In a vacuum sealer, a rising heated bar squeezes a bag's mouth against this part, which hangs under the lid. It sits in a straight dovetail groove 420 mm long, 6.5 mm deep, 15 mm wide at the mouth and 17.5 mm at the floor; its working face must lie 12 mm from the groove's floor. The bar presses with 700 N over the full length, through a heating ribbon 3.5 mm wide that reaches 200 °C under the film. Lid and bar bow apart by up to 1.2 mm between middle and ends, yet the film must be pressed everywhere along the ribbon. The space around goes from atmosphere to vacuum in every cycle. 2,000 are needed a year, and users replace them.

The hard part is the 1.2 mm bow: the pad must yield by about that much under only 1.7 N per millimetre of length. A hollow does this. It is 10 x 5.5 mm, with 2 mm of rubber behind it and 4.5 mm in front. The groove's walls back the sides over all but 1 mm of the hollow's height, so the sides are squeezed rather than bent, and the front wall sags into the hollow. The give, and the pressure that this leaves over the ribbon, are to be confirmed by test.

The face is 8 mm wide. It covers the 3.5 mm ribbon with 2.25 mm to spare on each side and raises the pressure to 0.21 MPa.

Silicone of 60 Shore A stands the heat. One section runs the whole length, so the pad is extruded and cut to 420 mm. Its ends stay open, and air in the hollow leaves with the vacuum instead of swelling the pad. The dovetail is 0.1 mm oversize on each side: it grips without glue and can be pulled out.

The model, in CadQuery:

```python
"""Counter pad. 60 Shore A. Hollow behind its narrow face, it follows the bow of lid and bar, and presses on the ribbon from end to end.
Z points up; z = 0 is the lid's underside, 3.5 mm above the groove's floor."""

import cadquery as cq

BAR_L = 420
HOLDER_H = 10
HOLDER_BACK = 3.5
PAD_W, PAD_ROOT, PAD_H, PAD_FACE = 15, 17.5, 12, 8
HOLLOW_W, HOLLOW_H, HOLLOW_R, PAD_BACK = 10, 5.5, 2, 2  # the pad's hollow, and the wall behind it


def dovetail(floor, play=0):
    return [(s * (w / 2 + play), z) for s, w, z in ((1, PAD_W, -HOLDER_H), (1, PAD_ROOT, floor), (-1, PAD_ROOT, floor), (-1, PAD_W, -HOLDER_H))]


PAD_SECTION = [(PAD_FACE / 2, -HOLDER_BACK - PAD_H), *dovetail(-HOLDER_BACK, 0.1), (-PAD_FACE / 2, -HOLDER_BACK - PAD_H)]

hollow = (
    cq.Workplane("XY", origin=(0, 0, -HOLDER_BACK - PAD_BACK - HOLLOW_H / 2))
    .box(HOLLOW_W, BAR_L, HOLLOW_H)
    .edges("|Y")
    .fillet(HOLLOW_R)
)
pad = cq.Workplane("XZ").polyline(PAD_SECTION).close().extrude(BAR_L / 2, both=True).cut(hollow)

result = pad
```
